We need the pin on which a caster's brake pedal turns. It crosses two steel cheeks, each 2 mm thick and 19.5 mm apart, and between them a plastic boss 18.9 mm wide with a 4.7 mm bore. From the outer face of the first cheek, the whole stack measures 23.5 mm. The first cheek's hole is 4.65 mm and the second's 3.65 mm. Outside the cheeks there is free space, though feet pass close by. The pedal must turn freely after the pin has been fastened for life. In the worst case, a 150 N push on the pedal loads the pin crosswise with about 1,000 N, shared by both cheeks. Yearly need is 300,000, for damp floors.

Setting an ordinary rivet would squeeze the cheeks together and pinch the pedal. I give this one a shoulder. The shank is 4.5 mm for 21.5 mm, through the first cheek and up to the inner face of the second. There it steps down to a 3.5 mm neck, which passes through the second hole and is set outside as a tail 5.5 mm across and 1.2 mm high. The second cheek is clamped between shoulder and tail, and the 19.5 mm gap stays open.

In shear the neck is the weakest section: 500 N on 9.6 mm² is 52 MPa, which even soft steel bears. Bending of the shank depends on how the boss spreads the load, so it is to be tested. But soft C10C is too weak for it: with the cheeks' middles 21.5 mm apart, even a load spread evenly along the boss gives 500 N × (10.75 - 4.73) mm, about 3,000 Nmm, and so 340 MPa in the 4.5 mm shank, while the steel yields at about 250 MPa. Borne at the boss's middle alone, the load would give 600 MPa. So I make the pin of the cold-heading steel 23MnB4, quenched and tempered after heading to between 260 and 320 HV. That gives a yield of at least 650 MPa, above both figures, and isn't so hard that zinc plating would embrittle it. Only the neck has to be soft for the setting, so it is then annealed by induction. The heat may soften up to 3 mm of the shank next to the shoulder: there, 4 mm from the cheek's middle, bending is at most 500 N × 4 mm, or 224 MPa, which the softened steel bears. The head is 8 mm across and domed 2 mm high, so shoes slide off it. The neck is extruded and the dome headed cold; zinc plating follows the heat treatment.

The part in OpenSCAD (millimetres):

```openscad
// Pivot. A shoulder rivet: the shoulder bears inside the far cheek, so that setting it cannot pinch the pedal.

$fn = 96;

BRACKET_T = 2;
BRACKET_GAP = 19.5;
PIVOT_HEAD = [8, 2];
PIVOT_D = 4.5;  // 23MnB4, quenched and tempered; only the neck is annealed, for setting
PIVOT_NECK = 3.5;
PIVOT_TAIL = [5.5, 1.2];
PIVOT_GRIP = BRACKET_GAP + 2 * BRACKET_T;

head_d = PIVOT_HEAD[0];
head_h = PIVOT_HEAD[1];
tail_d = PIVOT_TAIL[0];
tail_h = PIVOT_TAIL[1];
shoulder = BRACKET_T - PIVOT_GRIP;
end = -PIVOT_GRIP;
rim = head_h / 4;

// The domed head is a spherical cap, level at the axis
dome_h = head_h - rim;
dome_r = (pow(head_d / 2, 2) + pow(dome_h, 2)) / (2 * dome_h);
dome_angle = asin(head_d / 2 / dome_r);

tail_r = tail_h / 2;
arc_steps = 24;

function arc(center, r, from, to) = [
    for (i = [0 : arc_steps])
        let (a = from + (to - from) * i / arc_steps)
            center + r * [cos(a), sin(a)]
];

module profile() {
    polygon(concat(
        [[0, head_h]],
        [for (i = [1 : arc_steps - 1])
            let (a = dome_angle * i / arc_steps)
                [dome_r * sin(a), head_h - dome_r * (1 - cos(a))]],
        [
            [head_d / 2, rim],
            [head_d / 2, 0],
            [PIVOT_D / 2, 0],
            [PIVOT_D / 2, shoulder],
            [PIVOT_NECK / 2, shoulder],
            [PIVOT_NECK / 2, end],
            [tail_d / 2, end]
        ],
        arc([tail_d / 2 - tail_r, end - tail_r], tail_r, 0, -90),
        [[0, end - tail_h]]
    ));
}

rotate_extrude() profile();
```
